A 2.4 kg vacuum pump hangs below the bottom rail of a lifter's frame, and this part holds it there. Take the rail's lower rear edge as datum, with x from the frame's middle. The rail's underside has M5 threads at x -65 and 60, 43.5 mm forward. The pump stands forward on four rubber mounts with M4 threads, which end 3 mm in front of the datum. They sit at x -70 and 25, 34.5 and 78.5 mm down. The pump's body reaches 89.5 mm down. A cover is screwed on from below with two M4 screws at x -50 and 60, 18.5 mm forward, and its inside lies 107.5 mm down. The frame turns fully and tilts flat, so the weight acts in every direction, with vibration. 600 a year.

Three faces are needed: one under the rail, one behind the pump and one for the cover's screws. A single strip of 5052-H32, 3 mm thick and 173 mm wide, gives all three with two bends. This alloy bends well cold; the inner radius is 3.75 mm.

The top leg is 56 mm deep and reaches past the M5 screws. The back wall's front face is where the rubber mounts end. The lower lip is 29 mm deep and stays 15 mm below the pump, which leaves room for nuts and movement on the rubber. Its two 5.4 mm holes take clinch nuts, so the cover can be fitted from below with one tool.

With the frame flat, the pump bends the wall by 24 N × 56.5 mm = 1.4 N m. That is 5 MPa, so even a tenfold shock is harmless.

The model, in build123d:

```python
"""Pump bracket."""

from collections import namedtuple
from build123d import *

RIGHT, UP, FRONT = Vector(1, 0, 0), Vector(0, 1, 0), Vector(0, 0, 1)
DOWN = -UP
REAR = -FRONT
BASE = (Align.CENTER, Align.CENTER, Align.MIN)
Thread = namedtuple("Thread", "d pitch clear drill", defaults=(None,))
M4 = Thread(4, 0.7, 4.5)
M5 = Thread(5, 0.8, 5.5)
CLINCH_HOLE = {M4: 5.4, M5: 6.4}
Bore = namedtuple("Bore", "at into d depth thread blind ream sink", defaults=(None, False, False, 0))
Fixing = namedtuple("Fixing", "points way thread")


def tap_drill(thread):
    return thread.drill or thread.d - thread.pitch


FRAME_HALF, FRAME_REAR = 190.5, 44.5
SHEET_T, BRACKET_T, BEND_RATIO = 2, 3, 1.25
PUMP = Vector(-50, -247, 95)  # the middle of the crank
PUMP_FEET = [(x, y) for x in (-20, 75) for y in (-22, 22)]
PUMP_COVER_H = (-170, -190, -213, -300)
BRACKET_X, BRACKET_LEG, BRACKET_LIP, LIP_SCREW_DEPTH = (-88, 85), 56, 29, 63
BRACKET_SCREWS = Fixing([(x, -FRAME_HALF, 88) for x in (-65, 60)], DOWN, M5)
LIP_SCREWS = Fixing([(x, PUMP_COVER_H[3] + SHEET_T, LIP_SCREW_DEPTH) for x in (-50, 60)], DOWN, M4)


def drill(holes):
    for hole in holes:
        with Locations(Plane(hole.at, z_dir=hole.into)):
            Cylinder(hole.d / 2, hole.depth, align=BASE, mode=Mode.SUBTRACT)
            if hole.thread and hole.blind:
                Cylinder(tap_drill(hole.thread) / 2, hole.depth + 1.6 * hole.thread.pitch, align=BASE, mode=Mode.SUBTRACT)
            if hole.sink:
                Cone(hole.sink / 2, hole.d / 2, (hole.sink - hole.d) / 2, align=BASE, mode=Mode.SUBTRACT)


def bent_section(plane, points, t):
    """The section of a bent sheet, from the corners of its middle line."""
    with BuildSketch(plane) as section:
        with BuildLine():
            FilletPolyline(*points, radius=(BEND_RATIO + 0.5) * t)
        trace(line_width=t)
    return section.sketch.clean()


def pierce(fixing, origin, d, depth):
    drill([Bore(Vector(p) - origin - fixing.way * depth, fixing.way, d, 2 * depth) for p in fixing.points])


BRACKET_AT = Vector(0, -FRAME_HALF, FRAME_REAR)
BOBBIN_SCREWS = Fixing([(PUMP.X + x, PUMP.Y + y, FRAME_REAR + BRACKET_T) for x, y in PUMP_FEET], REAR, M4)

half, low = BRACKET_T / 2, PUMP_COVER_H[3] + SHEET_T + FRAME_HALF
with BuildPart() as bracket:
    line = [(-half, BRACKET_LEG), (-half, half), (low + half, half), (low + half, BRACKET_LIP)]
    extrude(bent_section(Plane.YZ.offset(BRACKET_X[0]), line, BRACKET_T), BRACKET_X[1] - BRACKET_X[0], dir=RIGHT)
    pierce(BRACKET_SCREWS, BRACKET_AT, M5.clear, BRACKET_T)
    pierce(BOBBIN_SCREWS, BRACKET_AT, M4.clear, BRACKET_T)
    pierce(LIP_SCREWS, BRACKET_AT, CLINCH_HOLE[M4], BRACKET_T)

result = bracket.part
```
